Six panels close round the head of a swimming litter robot and open together as a brake. Stations run aft from the lip, radii from the body's axis, in mm.

- Cover 60° from station 72 to 186. Outside radius: 141 at station 70, 156 at 125, 158 at 186. The works inside should show through.
- Hinge on a 4 mm crosswise pin at station 56, radius 126, between cheeks 14.5 apart.
- Lap over the intake, whose skin ends near station 71 on a 45° bevel. A slot in it, on the panel's middle line, takes the fin's nose, which dips in as the panel opens: 4.2 wide at station 19.5, 8 at 47.5, and 14.5 from there aft.
- A ring opens the panel by 25°, moving 10.4 aft. Its groove is 11 wide, centred at station 53, with its floor at radius 95.5.
- Shut, rest on the hull, radius 146, near station 180.
- Clear thruster hoops 28.4 across, centred at radius 136 under both edges, up to station 97.5.
- Carry a fin to radius 190–200 for an 85 × 18 film aerial, whose 1.1 mm lead runs to the hinge.
- The ring's pull, up to 530 N, is shared by six panels; one that jams takes it all.
- Sea water and sun; 240 a year.

The panel must be clear and combine a curved skin, a fin and a hinge, so it is printed in clear resin and polished. In the sun bare clear resin yellows and turns brittle, so after polishing the panel gets a UV-blocking clear lacquer, with the bore, the knuckle's faces and the lever's tip masked. A coat of 0.05 mm leaves 0.25 of the 0.3 mm round the hoops, and the aerial's film is stuck on over it. The skin is 3.8 mm thick, measured along the radius, and thins to 0.9 mm at the edges just behind the hoops. Beside the hoops the round cuts bring it down to a sharp edge, thinnest near station 93, which the model still has and which must be blunted in polishing.

The knuckle is 12.5 mm wide and reamed to 5.5 mm for two flanged plain bushes. With their 0.75 mm flanges it fills 14.0 of the 14.5 mm between the cheeks. The lever's round tip, 10.8 mm across, has 0.2 mm of play in the groove. Its centre is 24 mm from the pin, which turns 10.4 mm of ring travel into 25°.

A shared pull is 530 / 6 = 88 N. At the lever's neck, about 7.5 × 12.5 mm, that gives 88 × 8 / 117 = 6 MPa. A panel that jams alone takes 530 × 8 / 117 = 36 MPa there, and new, dry clear resin breaks at some 50 to 65 MPa. That leaves little for the neck's sharp corner, for water and for age. This case is still to be tested, in the neck as much as in the arm between knuckle and skin, before the panels are made in number.

A small pad meets the hull. The edges are cut away round the thruster hoops, and a 2.5 mm hole through the arm takes the aerial's lead.

CAD program (CadQuery, mm):

```python
"""Gill panel."""

import cadquery as cq

LEAD_IN = 0.4
SEAT_4 = 5.5
SKIN = [(3, 108.5), (22, 118.5), (46, 130.5), (70, 141), (95, 149.5), (125, 156), (155, 158.5), (186, 158)]
SHELL_WALL, SHELL_END = 3.8, SKIN[-1][0]
SEAM_X, SEAM_R, SEAM_GAP, PANEL_GAP = 71, 141.4, 1.2, 0.6  # seams of the panels
FIN_R, FIN_ROOT_T, FIN_TIP_T = 194, 8, 5.2
FIN = [(20, 115), (47, 156), (76, FIN_R), (183, FIN_R), (186, 150)]
HINGE_X = 56
HINGE_R = 126
KNUCKLE_W = 12.5
KNUCKLE_R = 7.5
LEVER_X, LEVER_R, LEVER_TIP = 53, 102, 10.8
COAX_WAY_D = 2.5
COAX_Y = 4
COAX_WAY = ((83, 149), (66, 127))
DUCT_R = 136
DUCT_D = 29
HULL_R = 146
X_AXIS = (0, 0, 0), (1, 0, 0)


def bar(d, start, end):
    way = cq.Vector(*end) - cq.Vector(*start)
    return cq.Workplane(obj=cq.Solid.makeCylinder(d / 2, way.Length, cq.Vector(*start), way))


def block(x0, x1, y0, y1, z0, z1):
    return cq.Workplane("XY").box(x1 - x0, y1 - y0, z1 - z0, centered=False).translate((x0, y0, z0))


def inset(curve, wall):
    return [(x, r - wall) for x, r in curve]


def skin(wall=0.0):
    """The head's outer form, or the room so far inside it."""
    curve = inset(SKIN, wall)
    return (
        cq.Workplane("XY")
        .moveTo(SKIN[0][0], 0)
        .lineTo(*curve[0])
        .spline(curve[1:], includeCurrent=True)
        .lineTo(SHELL_END, 0)
        .close()
        .revolve(360, *X_AXIS)
    )


def ahead_of_seam(gap=0.0):
    """The panels lap over the intake on a cone of 45 degrees."""
    return (
        cq.Workplane("XY")
        .polyline([(-10, 0), (SEAM_X + gap + 12, 0), (SEAM_X + gap + 12, SEAM_R - 12), (SEAM_X + gap - 30, SEAM_R + 30), (-10, SEAM_R + 30)])
        .close()
        .revolve(360, *X_AXIS)
    )


def fin_form():
    """The foil that a head fin is cut from."""
    return (
        cq.Workplane("XY", origin=(102, 0, 112))
        .ellipse(90, FIN_ROOT_T / 2)
        .workplane(offset=196 - 112)
        .center(128 - 102, 0)
        .ellipse(60, FIN_TIP_T / 2)
        .loft(ruled=True)
    )


def fin_side(radius):
    """The fin's side view, its curved front edge rounded into the top."""
    front = cq.Edge.makeSpline([cq.Vector(x, 0, r) for x, r in FIN[:3]])
    low, high = 0.5, 1.0
    for _ in range(50):  # halve towards the point where the round leaves the curve
        at = (low + high) / 2
        start, along = front.positionAt(at), front.tangentAt(at)
        center = start + cq.Vector(0, 1, 0).cross(along) * radius
        if center.z > FIN_R - radius:
            high = at
        else:
            low = at
    front = front.trim(front.paramAt(0), front.paramAt(at))
    top = cq.Vector(center.x, 0, FIN_R)
    corners = [cq.Vector(x, 0, r) for x, r in (*FIN[3:], (FIN[-1][0], FIN[0][1]))]
    rest = cq.Wire.makePolygon([top, *corners, front.startPoint()])
    return cq.Wire.assembleEdges([front, cq.Edge.makeTangentArc(front.endPoint(), along, top), *rest.Edges()])


half = 30

side = (
    cq.Workplane("XZ")
    .add(fin_side(14))
    .toPending()
    .extrude(10, both=True)
    .edges(cq.selectors.BoxSelector((FIN[3][0] - 1, -11, FIN_R - 1), (FIN[3][0] + 1, 11, FIN_R + 1)))
    .fillet(4)
)
fin = fin_form().intersect(side).cut(skin(2))

inner = inset(SKIN, SHELL_WALL)[::-1]
panel = (
    cq.Workplane("XY")
    .spline(SKIN)
    .lineTo(*inner[0])
    .spline(inner[1:], includeCurrent=True)
    .close()
    .revolve(2 * half, *X_AXIS)
    .rotate(*X_AXIS, 90 - half)
    .cut(ahead_of_seam(SEAM_GAP))
)
for angle in (-half, half):
    panel = (
        panel.cut(block(0, 200, -PANEL_GAP / 2, PANEL_GAP / 2, 100, 170).rotate(*X_AXIS, angle))
        .cut(bar(DUCT_D, (20, 0, DUCT_R), (190, 0, DUCT_R)).rotate(*X_AXIS, angle))
        .cut(block(60, 102, -7, 7, DUCT_R, 170).rotate(*X_AXIS, angle))  # cuts back the thin edge that the round cut for the hoop leaves
    )
panel = panel.union(fin)

# knuckle, its arm and the lever
hinge = (
    cq.Workplane("XZ")
    .moveTo(HINGE_X, HINGE_R)
    .circle(KNUCKLE_R)
    .extrude(KNUCKLE_W / 2, both=True)
    .moveTo(LEVER_X, LEVER_R)
    .circle(LEVER_TIP / 2)
    .extrude(KNUCKLE_W / 2, both=True)
    .polyline([(HINGE_X - 2, HINGE_R + 4), (HINGE_X + 3.5, HINGE_R - 3), (88, 144.3), (86, 145.3), (SEAM_X + 2, SEAM_R - 0.8)])
    .close()
    .extrude(KNUCKLE_W / 2, both=True)
    .polyline([(HINGE_X - 7, HINGE_R), (LEVER_X - 2.1, LEVER_R + 7.8), (LEVER_X - 5, LEVER_R), (LEVER_X + 5, LEVER_R), (LEVER_X + 5.1, LEVER_R + 6.8), (HINGE_X + 7, HINGE_R - 1)])
    .close()
    .extrude(KNUCKLE_W / 2, both=True)
)
# web between knuckle and fin
web = (
    cq.Workplane("XZ")
    .polyline([(HINGE_X - 3, HINGE_R + 4), (HINGE_X - 3, 136), (SEAM_X + 2, 143), (SEAM_X + 2, 138)])
    .close()
    .extrude(2.4, both=True)
)
# A bore with a lead-in at both ends
seat_hole = (
    cq.Workplane("XY", origin=(HINGE_X, 0, HINGE_R))
    .polyline([
        (0, -KNUCKLE_W / 2),
        (SEAT_4 / 2 + LEAD_IN, -KNUCKLE_W / 2),
        (SEAT_4 / 2, -KNUCKLE_W / 2 + LEAD_IN),
        (SEAT_4 / 2, KNUCKLE_W / 2 - LEAD_IN),
        (SEAT_4 / 2 + LEAD_IN, KNUCKLE_W / 2),
        (0, KNUCKLE_W / 2),
    ])
    .close()
    .revolve(360, (0, 0, 0), (0, 1, 0))
)
panel = (
    panel.union(hinge)
    .union(web)
    .union(block(SHELL_END - 12, SHELL_END - 2, -4, 4, HULL_R + 0.2, 156))  # a shut panel rests on the hull
    .cut(seat_hole)
    .cut(bar(COAX_WAY_D, *[(x, COAX_Y, r) for x, r in COAX_WAY]))
)

# Polished, then coated with UV-blocking clear lacquer; the bore, the knuckle's faces and the lever's tip are masked
result = panel
```
